A fan blows 45 m³/h upward into the osmometer's heat sink. Please design the duct that keeps this air between the fins over at least the lower 70 mm of their height.

The datum is the centre of the fan's upper face, with x to the rear and z up, in mm. The fan is 60 x 60 with a 57 bore. Its four M3 screws, on a 50 x 50 square, also hold the duct.

The sink fills x -29 to 28 and z 19 to 139. Its solid base is at the front, and its fins stand upright and are open to the rear. Flat walls at y ±50.5 close both sides.

Behind the sink a lift bar travels from z -2 to 108, with its front face at x 32. Air must be able to leave rearward between z 95 and 108. The duct bears only air pressure and the fan's vibration. Yearly need: 800.

The side walls and the sink's base already close three sides of the fins, so the duct adds only a floor and what is missing front and rear. It is one piece of 1 mm 5052 aluminium, laser cut and bent; air pressure asks for no more.

The floor is 99 mm wide, 1 mm short of each side wall, and closes the space beside the narrower fan. The rear wall rises to z 91 and so covers 72 mm of the fins. It stands 1 mm behind their tips and 2 mm ahead of the lift bar. The front wall ends at z 18, 1 mm under the sink, whose base takes over from there.

The opening is 57 mm across the duct but only 51 mm from front to rear. The bends begin 28 mm from the centre, and a full 57 mm circle would cut into them. The screw holes end 1.3 mm from the bends, so they are drilled after bending, which would pull them out of round.

CAD program (CadQuery, mm):

```python
"""Air duct. Lies on the fan and keeps its air between the fins.

Here z counts from the bench, so the fan's upper face is at z = 59.
"""

import cadquery as cq

CLEAR = {3: 3.4, 4: 4.5, 5: 5.5}

SHEET = 2
FOOT_H = 32
FLOOR = FOOT_H + SHEET
FINS = 26
FIN_T = 1
FIN_PITCH = 4
SINK_Z = 78
STAGE_HALF = ((FINS - 1) * FIN_PITCH + FIN_T) / 2
FAN = 60
FAN_H = 25
FAN_HOLES = [(x, y) for x in (-25, 25) for y in (-25, 25)]
DUCT_TOP, THIN = 150, 1

t, z, half = THIN, FLOOR + FAN_H, STAGE_HALF - 1
x = FAN / 2

# Bent sheet: a low leg at -x, a high one at +x
duct = (
    cq.Workplane("XZ")
    .moveTo(-x, SINK_Z - 1)
    .lineTo(-x, z + 2 * t)
    .tangentArcPoint((2 * t, -2 * t))
    .lineTo(x - 2 * t, z)
    .tangentArcPoint((2 * t, 2 * t))
    .lineTo(x, DUCT_TOP)
    .lineTo(x - t, DUCT_TOP)
    .lineTo(x - t, z + 2 * t)
    .tangentArcPoint((-t, -t))
    .lineTo(-x + 2 * t, z + t)
    .tangentArcPoint((-t, t))
    .lineTo(-x + t, SINK_Z - 1)
    .close()
    .extrude(half, both=True)
)

# Air opening and screw holes
floor = cq.Workplane("XY", origin=(0, 0, z))
opening = floor.rect(FAN - 9, FAN - 3).extrude(t).edges("|Z").fillet(22)
holes = floor.pushPoints(FAN_HOLES).circle(CLEAR[3] / 2).extrude(t)

result = duct.cut(opening).cut(holes)
```
